The yoke carries a monitor's 3.4 kg head on its two hinges. Datum: the tilt axis; x across, y up the screen, z toward the user, in mm.

- The chassis's flat back is at z = -3.5, with M4 nuts at (±38, 53.5) and (±38, 167).
- Hinge journals are 10 across. On each, friction washers 15 across press on both faces of your arm with 700 N; its inner face is at x = ±53.8.
- A tip fixed to each shaft, 7 wide and 9.6 to 11.1 from the axis, points level to the front. It must stop the screen at 5 degrees forward and 15 back.
- A spring of 1.6 wire hooks into each arm at y = 22.7, z = -13.2.
- An M3 screw at (16, 38.5) holds a cable clamp.
- The rear cover's inside is at z = -18.

Worst case: 30 N at the screen's top edge, y = 324, against the stops. Volume: 100,000 a year.

Both arms must stay in line and both stops must take a blow, so I make web and arms as one U of 2 mm S355 from a progressive die. Nickel plating gives the friction washers a smooth face.

The web lies flat on the chassis, from y = 23 to 179. The legs run along its whole height as stiffening flanges. They reach back to z = -17.5, 0.5 mm from the cover.

Each eye has a radius of 11.5 mm and a 10.25 mm hole. A notch in its front edge, cut down to a radius of 9.1 mm, gives the tip its 20 degrees, and the notch's ends are the stops.

The weakest section, 2 x 8.4 mm, lies where the leg leaves the web. Half of 30 N × 302 mm is 4.5 N m; over 23.6 mm³ that gives 190 MPa, against a yield of 355.

A 70 x 84 mm window in the web saves about 90 g. The clamp's hole is tapped in the sheet.

CAD program (CadQuery, mm):

```python
"""Yoke. The origin is in the middle of the screen's window, with the axes' directions as in the brief; the tilt axis, the brief's datum, is at y = TUBE_Y, z = TUBE_Z."""

from math import cos, radians, sin
import cadquery as cq

SIDES = (1, -1)
CHASSIS_Z = -24.5
CHASSIS_LOW = -146
LOW_RIB_Y = -130.5
CLAMP_X = 16
TUBE_Y = -169
TUBE_Z = -21
TILT = 8
TILT_FORWARD, TILT_BACK = 5, 15
STEEL_T = 2
BEND_R = 3
LEAF_X = 47.3
JOURNAL_D = 10
WASHER_T = 2
PLAY = 0.25
KEYED_T = 1.5
STOP_T = 1.5
STOP_W = 7
STOP_R = 9.6
COIL_R = 7.6
YOKE_HOOK_ANGLE = 125
YOKE_HOOK_REACH = 25.2
HOOK_HOLE = 2
YOKE_EYE, YOKE_TOP, YOKE_DEEP = 11.5, 10, -38.5
YOKE_WINDOW = (70, 84, -59)  # width, height, y
YOKE_SCREWS = [(s * 38, y) for s in SIDES for y in (-115.5, -2)]
STOP_X = LEAF_X + 2 * KEYED_T
YOKE_X = STOP_X + STOP_T + WASHER_T


def on_coil(angle, along=0):
    """The head's (y, z) of a point on a spring's coil, from the rear upward, or along its tangent there, in the sense of tilting back."""
    a = radians(angle - (90 - TILT))
    return TUBE_Y + COIL_R * cos(a) + along * sin(a), TUBE_Z + COIL_R * sin(a) - along * cos(a)


def elbow(t, r, y0, y1):
    """A quarter bend about the y axis: sheet that comes along x over it turns down."""
    c = cos(radians(45))
    return (
        cq.Workplane("XZ", origin=(0, y1, 0))
        .moveTo(0, r)
        .lineTo(0, r + t)
        .threePointArc(((r + t) * c, (r + t) * c), (r + t, 0))
        .lineTo(r, 0)
        .threePointArc((r * c, r * c), (0, r))
        .close()
        .extrude(y1 - y0)
    )


def yoke_web():
    window = (
        cq.Workplane("XY", origin=(0, YOKE_WINDOW[2], CHASSIS_Z))
        .box(*YOKE_WINDOW[:2], 4 * STEEL_T)
        .edges("|Z")
        .fillet(8)
    )
    return (
        cq.Workplane("XY", origin=(0, 0, CHASSIS_Z))
        .pushPoints([(0, (CHASSIS_LOW + YOKE_TOP) / 2)])
        .rect(2 * (YOKE_X - BEND_R), YOKE_TOP - CHASSIS_LOW)
        .pushPoints(YOKE_SCREWS)
        .circle(2.25)
        .pushPoints([(CLAMP_X, LOW_RIB_Y)])
        .circle(1.5)
        .extrude(-STEEL_T)
        .cut(window)
    )


def yoke_leg():
    """In the head's (y, z). The ends of the notch are the tilt's stops."""
    root = CHASSIS_Z - STEEL_T - BEND_R
    side = cq.Workplane("YZ", origin=(YOKE_X, 0, 0))
    eye = cq.Workplane("YZ", origin=(YOKE_X, TUBE_Y, TUBE_Z))

    notch = cq.Workplane("YZ")
    for angle in (-TILT_FORWARD, (TILT_BACK - TILT_FORWARD) / 2, TILT_BACK):
        notch = notch.union(
            eye.transformed(rotate=(0, 0, angle))
            .center(0, (YOKE_EYE + 2) / 2)
            .rect(STOP_W, YOKE_EYE + 2)
            .extrude(STEEL_T)
        )
    notch = notch.cut(eye.circle(STOP_R - 0.5).extrude(STEEL_T))

    return (
        side.polyline([
            (TUBE_Y, TUBE_Z - YOKE_EYE),
            (CHASSIS_LOW - 1, YOKE_DEEP),
            (CHASSIS_LOW + 40, YOKE_DEEP),
            (YOKE_TOP, root - 6),
            (YOKE_TOP, root),
            (CHASSIS_LOW - 2, root),
            (TUBE_Y + YOKE_EYE - 1, TUBE_Z),
        ])
        .close()
        .extrude(STEEL_T)
        .union(eye.circle(YOKE_EYE).extrude(STEEL_T))
        .cut(eye.circle((JOURNAL_D + PLAY) / 2).extrude(STEEL_T))
        .cut(notch)
        .cut(
            side.pushPoints([on_coil(YOKE_HOOK_ANGLE, YOKE_HOOK_REACH)])
            .circle(HOOK_HOLE / 2)
            .extrude(STEEL_T)
        )
    )


flank = (
    elbow(STEEL_T, BEND_R, CHASSIS_LOW, YOKE_TOP)
    .translate((YOKE_X - BEND_R, 0, CHASSIS_Z - STEEL_T - BEND_R))
    .union(yoke_leg())
)

result = yoke_web().union(flank).union(flank.mirror("YZ"))
```
